A skin-covered robotic finger has a fixed root and three moving links; this one is the lowest of the three. Measure from its lower pin, with z along the link and x toward the palm.

- Lower neighbour: a 4.6 mm wide tongue with a 3.4 mm nose radius and flat shoulders 3 mm from the pin. On the palm side they fall away at 45° from x = 2.8, and that edge takes the stop at 60°.
- Upper neighbour: two cheeks 5 mm apart that reach 2.8 mm round their pin. Their slot's floor is 3.8 mm from it.
- Pins: parallel to y, at z = 0 and 20. They are coiled spring pins, 1 × 10 mm. The lower one is held by this link; the upper one turns in it and may open to 1.15 mm.
- Each hinge bends from 0 to 60° toward +x and stops at both ends, under 0.1 N m and 17 N of line pull.
- Two 0.3 mm lines pass at x = ±3.4.
- A soft skin with a 9.9 mm bore grips the link. A rib inside it, 1.8 mm wide and 0.5 mm high, runs round z = 10. The skin must not creep along the link or be cut.
- 20 are needed yearly.

The skin's bore sets the body: 10.5 mm round, so the skin grips by 0.3 mm in radius. A groove 1.8 mm wide and 0.5 mm deep round the middle keeps the skin from creeping.

Below, two cheeks leave a 5 mm slot, 0.2 mm clear of the tongue on each side. Flats 10 mm apart let the pin sit flush, with 2.5 mm of it in each cheek. A stall puts 36 N on the stop and 17 N on the line. Even their sum on 5 mm² of hole is 11 MPa. The cheeks are square on the back and slanted on the palm side, which makes the stops at 0 and 60°.

Above, a 4.6 mm tongue has a 1.2 mm hole, so the pin turns even when open. Both palm sides are cut back at 45° for the skin's fold, and the hinges' rims are rounded.

Resin printing forms slots and 1 mm line channels without tooling, upright so that they drain. One jig drills both pivots.

The model, in CadQuery:

```python
"""First link."""

import math
import cadquery as cq

BONE_D = 10.5
FIRST_LENGTH = 20
FULL_BEND = 60  # from the stop on the back to the stop on the palm side
SHOULDER, SLOT_FLOOR = 3, 3.8  # from the pivot
TONGUE_W, TONGUE_R = 4.6, 3.4
HINGE_GAP, HINGE_LEAD_IN, HINGE_RIM_R = 0.2, 0.3, 0.2
PIN_D = 1
PIN_LENGTH = 10
TONGUE_HOLE_D = 1.2
PIN_LEAD_IN = 0.15
PIN_FLAT_D = 3.6  # for the ram and the anvil
STOP_X, FLOOR_BEVEL_X = 2.8, 4.2
CHANNEL_D, CHANNEL_X = 1, 3.4  # wire channels on the back and the palm side
CHANNEL_FLARE, FLARE_DEPTH, FLARE_R = 0.4, 1.5, 3  # their mouths are trumpets
MOUTH_Z = 4.6  # from a pivot to the bending wire's mouths
TRACK_W, TRACK_R = 0.8, 3  # the stretching wire rolls over each tongue in this track
GROOVE_W, GROOVE_DEPTH = 1.8, 0.5  # round the middle of a link; the skin keys into it
PAD_START = 6


def polar(radius, angle):
    return cq.Vector(radius * math.cos(math.radians(angle)), radius * math.sin(math.radians(angle)))


def knuckle(radius, first, last, width):
    """A link's end of that width: from the side, square on the back, round under the pivot, slanted on the palm side."""
    nose_start, nose_end = polar(radius, first - 90), polar(radius, last - 90)
    back = nose_start + polar(BONE_D, first + 180)
    slant = nose_end + polar(BONE_D, last)
    return (
        cq.Workplane("XZ", origin=(0, width / 2, 0))
        .moveTo(nose_start.x, nose_start.y)
        .threePointArc(polar(radius, (first + last) / 2 - 90), nose_end)
        .lineTo(slant.x, slant.y)
        .lineTo(back.x, slant.y)
        .lineTo(back.x, back.y)
        .close()
        .extrude(width)
    )


def channel_mouth():
    """The flare of a wire channel that runs up from the origin."""
    return (
        cq.Workplane("XZ")
        .moveTo(CHANNEL_D / 2 + CHANNEL_FLARE, 0)
        .radiusArc((CHANNEL_D / 2, FLARE_DEPTH), FLARE_R)
        .lineTo(0, FLARE_DEPTH)
        .lineTo(0, 0)
        .close()
        .revolve(360, (0, 0, 0), (0, 1, 0))
    )


def pin_hole(d, width):
    """A hole across a link of that width, with a lead-in at both ends."""
    flare = d / 2 + PIN_LEAD_IN + HINGE_GAP
    end, neck = width / 2 + HINGE_GAP, width / 2 - PIN_LEAD_IN
    return (
        cq.Workplane("XY")
        .polyline([(0, -end), (flare, -end), (d / 2, -neck), (d / 2, neck), (flare, end), (0, end)])
        .close()
        .revolve(360, (0, 0, 0), (0, 1, 0))
    )


def palm_relief(x, z):
    """What is cut from a link's lower end beyond x, rising at 45 degrees from z: room for the skin's fold, and the bending wire's mouth."""
    reach = BONE_D / 2 + HINGE_GAP
    slot = (
        cq.Workplane("XY", origin=(CHANNEL_X + BONE_D / 8, 0, MOUTH_Z))
        .slot2D(BONE_D / 4 + CHANNEL_D + 2 * CHANNEL_FLARE, CHANNEL_D + 2 * CHANNEL_FLARE)
        .extrude(-BONE_D)
    )
    return (
        cq.Workplane("XZ", origin=(0, reach, 0))
        .polyline([(x, z), (x, -reach), (reach, -reach), (reach, z + reach - x)])
        .close()
        .extrude(2 * reach)
        .union(slot)
        .union(channel_mouth().translate((CHANNEL_X, 0, MOUTH_Z)))
    )


def cheek_cut():
    """What is cut from a link's lower end to leave two cheeks. They meet the next shoulder at both ends of the range."""
    slot = TONGUE_W + 2 * HINGE_GAP
    back_rake, palm_rake = (math.degrees(math.atan(HINGE_GAP / x)) for x in (math.sqrt(BONE_D**2 - slot**2) / 2, STOP_X))
    floor = cq.Workplane("XY", origin=(0, 0, SLOT_FLOOR))
    return (
        floor.rect(BONE_D + 2, BONE_D + 2)
        .extrude(-BONE_D)
        .cut(knuckle(SHOULDER - HINGE_GAP, back_rake, FULL_BEND - palm_rake, 2 * BONE_D))
        .union(cq.Workplane("XY", origin=(0, 0, SLOT_FLOOR)).rect(BONE_D + 2, slot).extrude(-BONE_D))
        .union(channel_mouth().translate((-CHANNEL_X, 0, SLOT_FLOOR)))
        .union(palm_relief(FLOOR_BEVEL_X, SLOT_FLOOR))
    )


def pin_seat():
    """The tight hole through both cheeks, between two flats as far apart as the pin is long."""
    flat = cq.Workplane("XZ", origin=(0, -PIN_LENGTH / 2, 0)).circle(PIN_FLAT_D / 2).extrude(BONE_D / 2)
    return pin_hole(PIN_D, PIN_LENGTH).union(flat).union(flat.mirror("XZ"))


def tongue_cut():
    """What is cut from a link's end to leave a tongue, slit on the palm side for the bending wire and grooved for the stretching wire. It is drawn at the lower end, and far_end turns it over to the top."""
    tongue = knuckle(TONGUE_R, 0, FULL_BEND, TONGUE_W).faces("|Y").edges().chamfer(HINGE_LEAD_IN)
    track = (
        cq.Workplane("XZ", origin=(0, TRACK_W / 2, 0))
        .moveTo(-CHANNEL_X, 0)
        .lineTo(-TRACK_R, 0)
        .threePointArc((0, -TRACK_R), (TRACK_R, 0))
        .lineTo(CHANNEL_X, 0)
        .lineTo(CHANNEL_X, -BONE_D / 2)
        .lineTo(-CHANNEL_X, -BONE_D / 2)
        .close()
        .extrude(TRACK_W)
    )
    return (
        cq.Workplane("XY", origin=(0, 0, SHOULDER))
        .rect(BONE_D + 2, BONE_D + 2)
        .extrude(-BONE_D)
        .cut(tongue)
        .union(palm_relief(STOP_X, SHOULDER))
        .union(track)
        .union(pin_hole(TONGUE_HOLE_D, TONGUE_W))
    )


def far_end(cut, length):
    return cut.rotate((0, 0, 0), (1, 0, 0), 180).translate((0, 0, length))


def hinge_rims(link, pivots):
    """The edges where a hinge's cuts break out of the round body. They are rounded, so that they don't cut the skin."""

    def is_rim(edge):
        points = [edge.positionAt(t) for t in (0, 0.3, 0.7, 1)]
        on_body = all(math.isclose(math.hypot(p.x, p.y), BONE_D / 2, abs_tol=1e-3) for p in points)
        at_hinge = any(all(abs(p.z - z) < PAD_START - 0.1 for p in points) for z in pivots)
        return on_body and at_hinge and any(abs(p.y) > 1e-4 for p in points)

    return link.edges().filter(is_rim)


def bone(length, overhang):
    """The round body of a link, grooved at its middle."""
    r, middle = BONE_D / 2, length / 2
    return (
        cq.Workplane("XZ")
        .polyline([
            (0, -overhang), (r, -overhang), (r, middle - GROOVE_W / 2), (r - GROOVE_DEPTH, middle - GROOVE_W / 2 + GROOVE_DEPTH),
            (r - GROOVE_DEPTH, middle + GROOVE_W / 2 - GROOVE_DEPTH), (r, middle + GROOVE_W / 2), (r, length + overhang), (0, length + overhang),
        ])
        .close()
        .revolve(360, (0, 0, 0), (0, 1, 0))
    )


def channels(start, end):
    return (
        cq.Workplane("XY", origin=(0, 0, start))
        .pushPoints([(-CHANNEL_X, 0), (CHANNEL_X, 0)])
        .circle(CHANNEL_D / 2)
        .extrude(end - start)
    )


link = (
    bone(FIRST_LENGTH, SLOT_FLOOR)
    .cut(cheek_cut())
    .cut(far_end(tongue_cut(), FIRST_LENGTH))
    .cut(channels(0, FIRST_LENGTH + SLOT_FLOOR))
)
link = hinge_rims(link, [0, FIRST_LENGTH]).fillet(HINGE_RIM_R)
link = link.cut(pin_seat())

result = link
```
